Design the tub of a pool robot's watertight pod. It hangs from a flat lid and must stay dry at 3 m, 29 kPa.

Coordinates: x from the middle plane, y toward the tail, z from the pool floor. The lid closes at z 83. Inside go a lithium pack, 69 x 56 x 38 mm, centred at (0, 9) from z 18; two motors of 36 mm diameter at (0, -42) and (0, 60), hanging down to z 25; and a circuit board, 84 x 54 mm, at z 66. A cradle over the pack carries that board; its feet stand at z 24 and are screwed to the tub at (±46, 9). All screws into the tub are ST2.9 x 9.5. A button board, 52 mm wide at z 72, reaches forward to y -133.

Below z 52 the tub passes through a filter opening of 113.6 x 149.6 mm, centred at y 9. It must press a foam ring round that opening at z 54.1. The tub itself may not hang below z 11.

Underneath are a capped charge socket, M12, at (-35, 62), with a 12 mm channel for its angled plug, and M4 electrodes at (29, -51) and (42, -36). The cap's strap is screwed on from below at (-1, 62). 50,000 a year.

One piece with one joint leaves the fewest places to leak. The tub is injection moulded in flame-retardant ABS, because it encloses lithium cells. It is fed at the middle of its floor, to keep weld lines away from the seal.

The deep part is 112 x 148 mm outside and drops through the filter opening. Above it the tub steps out to a mouth of 118 x 150 mm inside, which forms the shoulder for the foam. A shallow nose, 64 mm wide inside, takes the button board.

The flange has a groove 3.9 mm wide and 2.3 mm deep, so a 3 mm cord is squeezed by 23%. Fourteen screw bosses stand outside the groove, where a screw can't leak.

Walls are 3 mm and the floor 4 mm. Three 2.4 mm walls round each motor part it from the cells and stiffen the floor. The 59 mm strip between them sees about 0.5 x 0.029 x 59² / 4² = 3 MPa.

The socket sits in a 22 mm well, and each electrode hole has an O-ring seat.

CAD program (CadQuery, mm):

```python
"""Pod tub."""

import math
import cadquery as cq

WALL = 3
DRAFT = 1
MID_Y = 9  # middle of the deep part; the rear motor's walls are the front one's, turned about it
PILOT_D = 2.35
BOSS_D = 6.6
USUAL = 9.5
FOAM_GAP = 2.1
LEDGE_Z = 47
FILTER_H = 5
FILTER_Z = LEDGE_Z + FILTER_H
POD_X, POD_Y, POD_R, POD_Z, POD_FLOOR = 56, 74, 22, 12, 16  # the deep part, outside at the shoulder; under and over its floor
SHOULDER_Z, NOSE_Z, LID_Z = FILTER_Z + FOAM_GAP, 64, 83
TRAY_X, TRAY_Y, TRAY_R, NOSE_X, NOSE_Y, NOSE_R = 59, 75, 14, 32, -135, 10  # the mouth of the tub, inside
CORD_AT = 3.5
GROOVE_W = 3.9
GROOVE_H = 2.3
FLANGE_W = 7.2
FLANGE_T = 4.4
EARS = [(30, -141.8, -65), (40.6, -108, 0), (42, -76, -45), (67.6, -42, 0), (67.6, 9, 0), (67.6, 60, 0), (33, 92.6, 90)]  # lid screws: x, y, the way the ear points
SHIELD_X, SHIELD_Y, SHIELD_T, SHIELD_Z = 21, 29.5, 2.4, 56  # walls round each motor, which part it from the pack
CRADLE_FOOT_X = 46
CRADLE_FOOT_Z = 24
SOCKET_AT = (-35, 62)
SOCKET_WELL_D = 22
SOCKET_Z = 20
BOOT_W, BOOT_L, BOOT_Z = 12, 27, 14.5  # the charger's angled plug lies in this channel, so the robot is charged on its wheels
TETHER_L, TETHER_T = 34, 2  # the cap's strap
TETHER_AT = (SOCKET_AT[0] + TETHER_L, SOCKET_AT[1])
ELECTRODES = [(29, -51), (42, -36)]
RING_D = 7
RING_GROOVE = 2
RING_SEAT = 1.1


def tan(degrees):
    return math.tan(math.radians(degrees))


def mirrored(spots):
    return [(side * x, y) for x, y, *_ in spots for side in (1, -1)]


def drafted(sketch, z0, z1, angle=DRAFT):
    """A sketch set at z0 and extruded to z1, where it is smaller by its draft."""
    return cq.Workplane("XY", origin=(0, 0, z0)).placeSketch(sketch).extrude(z1 - z0, taper=angle)


def block(w, l, z0, z1, at=(0, 0), r=0, draft=DRAFT):
    """A drafted block, w x l at z0 and smaller toward z1."""
    plan = cq.Sketch().rect(w, l)
    if r:
        plan = plan.vertices().fillet(r)
    return drafted(plan, z0, z1, draft).translate((*at, 0))


def post(d, z0, z1, at=(0, 0), draft=DRAFT):
    """A round boss or pin, d across at z0 and smaller toward z1."""
    plane = cq.Plane((*at, z0), (0.6, 0.8, 0), (0, 0, z1 - z0))
    h = abs(z1 - z0)
    pin = cq.Solid.makeCone(d / 2, d / 2 - h * tan(draft), h) if draft else cq.Solid.makeCylinder(d / 2, h)
    return pin.moved(cq.Location(plane))


def pilots(spots, z0, z1, d=PILOT_D, draft=0):
    return [post(d, z0, z1, at, draft) for at in spots]


def pod_plan(grow):
    """The mouth of the tub, with the nose that takes the button board."""
    x, front, nose = TRAY_X + grow, MID_Y - TRAY_Y - grow, NOSE_X + grow
    right = [(nose, NOSE_Y - grow), (nose, front), (x, front), (x, MID_Y + TRAY_Y + grow)]
    plan = cq.Sketch().polygon([*right, *[(-a, b) for a, b in right[::-1]], right[0]])
    for (a, b), r in zip(right, (NOSE_R + grow, 11 - grow, TRAY_R + grow, TRAY_R + grow)):
        for side in (1, -1):
            plan = plan.reset().vertices(cq.selectors.NearestToPointSelector((side * a, b, 0))).fillet(r)
    return plan.reset()


def ear_places(ears):
    return [
        cq.Location((side * x, y, 0), (0, 0, 1), angle)
        for x, y, turn in ears
        for side, angle in ((1, turn), (-1, 180 - turn))
    ]


def pod_body(less, z0, z1):
    """The deep part of the tub from z0 down to z1, less a wall."""
    more = (z0 - SHOULDER_Z) * tan(DRAFT) - less
    body = block(2 * (POD_X + more), 2 * (POD_Y + more), z0, z1, (0, MID_Y), POD_R + more)
    return body.faces("<Z").edges().fillet(4.5 - less)


def pod_space(less):
    """The tub's outside, or with less = WALL the room in it."""
    grow = WALL - less
    return [
        pod_body(less, SHOULDER_Z + 5, POD_Z + (POD_FLOOR - POD_Z) * less / WALL),
        drafted(pod_plan(grow), LID_Z, NOSE_Z + less),
        block(2 * (TRAY_X + grow), 2 * (TRAY_Y + grow), LID_Z, SHOULDER_Z + less, (0, MID_Y), TRAY_R + grow),
    ]


def socket_well(depth):
    """The well for the charge socket and the channel for its plug, grown by a depth."""
    (x, y), z = SOCKET_AT, POD_Z + depth
    return [
        post(SOCKET_WELL_D + 2 * depth, z, SOCKET_Z + depth, SOCKET_AT),
        block(BOOT_W + 2 * depth, BOOT_L + 2 * depth, z, BOOT_Z + depth, (x, y - BOOT_L / 2), 3 + depth),
    ]


def motor_shield():
    """Three walls round the front motor. They also stiffen the tub's floor and hold the pack."""
    reach, foot = POD_Y - WALL / 2 - SHIELD_Y, POD_FLOOR - 1
    flare = 2 * (SHIELD_Z - foot) * tan(0.5)  # the room between the walls is wider at the top
    walls = block(2 * SHIELD_X + SHIELD_T, reach + SHIELD_T / 2, foot, SHIELD_Z, (0, MID_Y - SHIELD_Y - reach / 2 + SHIELD_T / 4), draft=0.5)
    room = block(2 * SHIELD_X - SHIELD_T + flare, 2 * reach + flare, SHIELD_Z, foot, (0, MID_Y - SHIELD_Y - SHIELD_T / 2 - reach), draft=0.5)
    return walls.cut(room).intersect(pod_space(WALL - 1)[0])


def joined(body, tools):
    for tool in tools:
        body = body.union(tool)
    return body


def less_all(body, tools):
    for tool in tools:
        body = body.cut(tool)
    return body


def make_pod_tub():
    floor, feet = POD_FLOOR, [(side * CRADLE_FOOT_X, MID_Y) for side in (1, -1)]
    tether_tip = POD_Z - TETHER_T + USUAL + 1

    deep, nose, tray = pod_space(0)
    tub = deep.union(tray).union(nose)
    tub = tub.union(drafted(pod_plan(FLANGE_W), LID_Z, LID_Z - FLANGE_T))

    lobe = block(16 + 9.6, 9.6, LID_Z, LID_Z - WALL, (-8, 0), 4, draft=0).val()
    rib = block(8, 2.2, LID_Z - 1, LID_Z - 7.5, (-5, 0)).val()
    tub = joined(tub, [lobe.moved(place) for place in ear_places(EARS)])
    tub = joined(tub, [post(BOSS_D + 0.4, LID_Z - 1, LID_Z - 8, at) for at in mirrored(EARS)])
    tub = joined(tub, [rib.moved(place) for place in ear_places(EARS)])
    tub = less_all(tub, pod_space(WALL))

    groove = drafted(pod_plan(CORD_AT + GROOVE_W / 2), LID_Z, LID_Z - GROOVE_H, 0).cut(
        drafted(pod_plan(CORD_AT - GROOVE_W / 2), LID_Z, LID_Z - GROOVE_H, 0)
    )
    tub = tub.cut(groove)

    tub = joined(tub, [post(BOSS_D + 0.3, floor - 1, CRADLE_FOOT_Z, at) for at in feet])
    tub = tub.union(post(BOSS_D + 0.3, floor - 1, tether_tip + 2.2, TETHER_AT))
    shield = motor_shield()
    tub = tub.union(shield).union(shield.rotate((0, MID_Y, 0), (0, MID_Y, 1), 180))
    ribs = (
        cq.Workplane("XY", origin=(0, MID_Y, floor - 1))
        .rarray(2 * (POD_X - WALL - 1.5), 62, 2, 2)
        .rect(5, 2)
        .extrude(SHOULDER_Z + WALL - floor, taper=0.5)
    )
    tub = tub.union(ribs)

    tub = joined(tub, socket_well(WALL))
    tub = less_all(tub, socket_well(0))
    socket = cq.Workplane("XY", origin=(*SOCKET_AT, SOCKET_Z))
    tub = tub.cut(socket.circle(6.1).extrude(WALL).intersect(socket.rect(14, 11.2).extrude(WALL, combine=False)))

    tub = less_all(tub, pilots(mirrored(EARS), LID_Z, LID_Z - 9) + pilots(feet, CRADLE_FOOT_Z, floor) + pilots([TETHER_AT], POD_Z, tether_tip))
    tub = less_all(tub, pilots(ELECTRODES, POD_Z, floor, 4.2))
    seats = (
        cq.Workplane("XY", origin=(0, 0, POD_Z))
        .pushPoints(ELECTRODES)
        .circle(RING_D / 2 + RING_GROOVE)
        .circle(RING_D / 2)
        .extrude(RING_SEAT)
    )
    return tub.cut(seats)


result = make_pod_tub()
```
